After assembly, a servo motor's rotor is balanced by taking metal away at both ends. The magnets can't be drilled and the core's ends are too narrow, so a separate ring is needed at each end: 8,000 a year.

Requirements:
- Fits a core seat 29.9 mm in diameter and 5 mm long, against a shoulder 33.6 mm in diameter. It may not stand beyond the core's end.
- Lies beside magnet rings of 34 mm bore and 41 mm outside, and must not draw their field.
- The finished rotor is pushed through a 42 mm bore, and the ring must not be what touches first.
- Turns at up to 6,000 rpm and about 120 °C.
- Offers enough metal to correct a few gram-millimetres.

Steel beside the magnets would short part of their field, so the ring has to be non-magnetic. It should also be heavy for its size and drill cleanly. Brass C360 does all three. It is turned from tube, which wastes little metal on a ring of this shape.

The ring is 5 mm thick and fills the seat's length. Its 30 mm bore leaves 0.05 mm all round for glue, and a 0.5 mm chamfer in the bore helps it on. The outside is 40 mm, so it lies 0.5 mm below the magnets and they shield it in the bore.

That leaves a band 5 mm wide for balancing. A hole 3 mm wide and 3 mm deep removes 0.18 g; at 17.5 mm radius this corrects about 3 g mm. Both faces are alike, so the ring can't be fitted the wrong way round.

The part in CadQuery (millimetres):

```python
"""Balance ring."""

import cadquery as cq

LEAD_IN = 0.5
EDGE = 0.3
BALANCE_D, BALANCE_BORE, BALANCE_T = 40, 30, 5


def sleeve(bore, outside, length, inner=EDGE, outer=EDGE):
    """The corners of a plain ring with broken edges."""
    a, b = bore / 2, outside / 2
    return [(a + inner, 0), (b - outer, 0), (b, outer), (b, length - outer), (b - outer, length), (a + inner, length), (a, length - inner), (a, inner)]


result = (
    cq.Workplane("XZ")
    .polyline(sleeve(BALANCE_BORE, BALANCE_D, BALANCE_T, inner=LEAD_IN))
    .close()
    .revolve(360, (0, 0, 0), (0, 1, 0))
)
```
